Inside a drive wheel, a motor has to turn a small sun gear that must stay free to centre itself. Design the link between them. Positions are along the axle from the wheel's middle.

The sun's end is a 7 mm hexagon from 3.5 to 11, then a 6 mm nose to 13.2. It needs a little sideways and endwise freedom. The motor's shaft is 14 mm, with a 5 mm key between 26 and 42; its tip is at 17, and the motor's pilot ends at 44.

Your part runs in one ball bearing, 25 × 37 × 7, between 20 and 27. A lip seal for a 25 mm shaft sits between 32 and 37 and keeps the hub's grease in. Planet gears turn around you, 18 mm from the axis and beyond.

Torque peaks at 6.1 Nm, speed is 3,000 rpm. 400 a year.

The part is a sleeve with a different socket at each end, turned from 16MnCr5, broached, then hardened and ground. The hard surface serves both the seal's lip and the loose hexagon.

Toward the sun, a 15 mm boss holds a hexagon socket 7.2 mm across flats. The 0.2 mm of play lets the sun find its own centre. The socket is 7.5 mm deep, with a pilot hole to 9.5 that leaves 0.3 mm beyond the sun's nose and room for the broach's chips.

Toward the motor, a 14 mm bore starts at 43 and ends at 16, 1 mm past the shaft's tip. The 2.5 mm wall between the two holes keeps grease out of the motor. The key sees 6.1 Nm / 7 mm over 2 × 11 mm, or 40 MPa.

Outside, one ground diameter of 25.01 mm carries bearing and seal. A 27.5 mm collar is the bearing's shoulder.

The part in FreeCAD (millimetres):

```python
"""Sun coupling."""

import math
import FreeCAD as App
import Part
from FreeCAD import Vector

LEAD = 0.5  # lead-in chamfer
EDGE = 0.3  # broken edge
SOCKET_LEAD = 0.8  # countersink that starts a hexagon broach
TIGHT = 0.01
INPUT_BEARING = (25, 37, 7)
INPUT_BEARING_Z = 20
MOTOR_SHAFT = (14, 30)
MOTOR_KEY = (5, 16, 3)
SUN_HEX = 7
SUN_SOCKET = (SUN_HEX + 0.2, 7.5, 9.5)  # across flats, depth, depth of its pilot hole
COUPLING_BOSS, COUPLING_COLLAR, COUPLING_FLOOR, COUPLING_END = (15, 4), (27.5, 12.5), 16, 43  # diameters with their lower ends
KEYWAY_END = COUPLING_FLOOR + 6
SUN_COUPLING = (
    [(*COUPLING_BOSS, LEAD), (COUPLING_BOSS[0], COUPLING_COLLAR[1]), (*COUPLING_COLLAR, 1), (COUPLING_COLLAR[0], INPUT_BEARING_Z, EDGE),
     (INPUT_BEARING[0] + TIGHT, INPUT_BEARING_Z), (INPUT_BEARING[0] + TIGHT, COUPLING_END, 1)],
    [(0, COUPLING_FLOOR), (MOTOR_SHAFT[0], COUPLING_FLOOR), (MOTOR_SHAFT[0], COUPLING_END, LEAD)])


def chamfered(points):
    """A closed half section in the XZ plane, with its chamfers cut."""
    flat = [Vector(p[0] / 2, 0, p[1]) for p in points]
    out = []
    for k, point in enumerate(points):
        if len(point) > 2:
            for n in (flat[k - 1], flat[(k + 1) % len(flat)]):
                out.append(flat[k] + (n - flat[k]).normalize() * point[2])
        else:
            out.append(flat[k])
    return out


def closed(outside, bore):
    """Outside and blind bore of a turned piece as one outline, closed on the axis."""
    return chamfered([*outside, *bore[::-1], (0, outside[0][1])])


def half_section(outside, bore):
    points = closed(outside, bore)
    return Part.Face(Part.makePolygon(points + [points[0]]))


def hole(part, d, depth, z):
    return part.cut(Part.makeCylinder(d / 2, depth, Vector(0, 0, z))).removeSplitter()


def seat(part, d, depth, z, lead=EDGE):
    """A bore with its lead-in, upward from the lower end face at z."""
    part = hole(part, d, depth, z)
    return part.cut(Part.makeCone(d / 2 + lead, d / 2, lead, Vector(0, 0, z))).removeSplitter()


def broached_socket(part, across, depth, pilot, z):
    """A hexagon socket in the lower end face at z, with room for the chips beyond it."""
    part = seat(part, across, pilot, z, SOCKET_LEAD)
    return hex_socket(part, across, z + depth, depth)


def keyway(part, bore_d, key, z0, z1):
    """A DIN 6885 keyway in a hub, toward +x."""
    slot = Part.makeBox(keyway_top(bore_d, key), key[0], z1 - z0, Vector(0, -key[0] / 2, z0))
    return part.cut(slot).removeSplitter()


def keyway_top(bore_d, key):
    return bore_d / 2 + key[0] - key[2] + 0.25


def hex_socket(part, across, z, depth):
    r = across / 2 / math.cos(math.radians(30))
    corners = [Vector(r * math.cos(math.radians(60 * k)), r * math.sin(math.radians(60 * k)), z) for k in range(6)]
    socket = Part.Face(Part.makePolygon(corners + [corners[0]]))
    return part.cut(socket.extrude(Vector(0, 0, -depth))).removeSplitter()


part = half_section(*SUN_COUPLING).revolve(Vector(0, 0, 0), Vector(0, 0, 1), 360)
part = keyway(part, MOTOR_SHAFT[0], MOTOR_KEY, KEYWAY_END, COUPLING_END)
part = broached_socket(part, *SUN_SOCKET, COUPLING_BOSS[1])

result = part
Part.show(result)
```
